In a rotary plasma torch, a hollow spindle turns the nozzle at 2000 rpm. The tube between them is to be designed; 200 a year. Depths in mm below the spindle's lower bearing.

- Bearing: inner ring 25 × 32; the tube holds it up from below.
- Spindle: 25.01 journal down to 7, then an M24 × 1.5 thread from 10 to 22.
- Fixed housing: a hole of 35 diameter round the tube, down to 8.
- Shaft seal 25 × 4, at 26 to 30, pressed in from below.
- Ceramic sleeve: 26.3 outside, 45.5 long, ending at 76. An O-ring 26 × 1.5 at 69 keeps it from falling out when the nozzle is off.
- Nozzle: M28 × 1.5 thread from 91 to 99, its shoulder at 102.
- The arc's current returns through the tube, and the arc heats it.
- The nozzle is changed on site.

Current and heat both pass through this tube, so it is aluminium: 6061, turned and threaded from both ends. It is anodised with the contact surfaces masked.

A 25.06 mm pilot centres it on the spindle's journal before the M24 thread pulls it up. Its upper rim, 31 across, presses only on the bearing's inner ring.

Below the thread follow the seal's 25 mm seat and a 26.5 mm bore, in which the sleeve has 0.2 mm of play. The M28 thread at the mouth is 13 long for the nozzle's 8.

Outside, the tube is 34 mm and clears the housing's hole by 0.5 all round. Nine grooves, 3 wide and 1.8 deep, add about 3000 mm² of cooling surface and leave a wall of nearly 2 mm. The O-ring's groove lies under a full land between two of them, where 2.6 mm remain; from its corners to those of the outer grooves it is 1.3 mm, the tube's thinnest place. The foot widens to 36 round the nozzle's thread and has a 3 mm hole for a pin spanner, to hold against the nozzle.

CAD program (build123d, mm):

```python
"""Barrel, upright: the brief's depths count down from z = -14, the lower face of the spindle's lower bearing."""

import math
from build123d import *

LEAD = 0.5
SPINDLE_BEARING_Z = (-14, 87)
BARREL_D = 34
BARREL_END = -116
SLEEVE_Z, SLEEVE_D, SLEEVE_RING_Z, FINE = (-90, -40), 26.3, -83, 1.5
HOOK_HOLE = (45, -98)
SEAL_D = 25
SEAL_T = 4
Y = Vector(0, 1, 0)
Z = Vector(0, 0, 1)
DOWN = (Align.CENTER, Align.CENTER, Align.MAX)
CUT = Mode.SUBTRACT


def facing(point, way, along=None):
    """A place whose z looks along way and whose x along along."""
    return Location(Plane(origin=point, z_dir=way, x_dir=along or (Y if abs(way.X) > 0.9 else Y.cross(way) if abs(way.Y) < 0.01 else Z.cross(way))))


def polar(radius, turn, z=0):
    return Vector(radius * math.cos(math.radians(turn)), radius * math.sin(math.radians(turn)), z)


def drill(d, depth, way, *points):
    """Holes into faces that look along way."""
    with Locations(*[facing(p, way) for p in points]):
        Cylinder(d / 2, depth, align=DOWN, mode=CUT)


def turned(*points):
    """A half section (radius, z), revolved about z."""
    with BuildSketch(Plane.XZ) as half:
        Polygon(*points, align=None)
    revolve(half.sketch, axis=Axis.Z)


r, top = BARREL_D / 2, SPINDLE_BEARING_Z[0]
ribs = [p for k in range(9) for z in [-29 - 7 * k] for p in ((r, z), (r - 1.8, z), (r - 1.8, z - 3), (r, z - 3))]
with BuildPart() as barrel:
    turned((13, top), (15.5, top), (15.5, top - 3), (r, top - 3), *ribs, (r, -93), (r + 1, -94), (r + 1, BARREL_END + LEAD), (r + LEAD, BARREL_END),
           (14, BARREL_END), (14, BARREL_END + 13), (14 - FINE / 2, BARREL_END + 13), (14 - FINE / 2, SLEEVE_Z[1] - SEAL_T), (SEAL_D / 2 + 0.3, SLEEVE_Z[1] - SEAL_T),
           (SEAL_D / 2, SLEEVE_Z[1] - SEAL_T + LEAD), (SEAL_D / 2, SLEEVE_Z[1]), (12, SLEEVE_Z[1]), (12, top - 8), (12.53, top - 8), (12.53, top - LEAD))
    drill(SLEEVE_D + 2.4, 2, Z, (0, 0, SLEEVE_RING_Z + 1))  # for the O-ring that holds the sleeve
    drill(3, 2.5, polar(1, HOOK_HOLE[0]), polar(r + 1, *HOOK_HOLE))

result = barrel.part
```
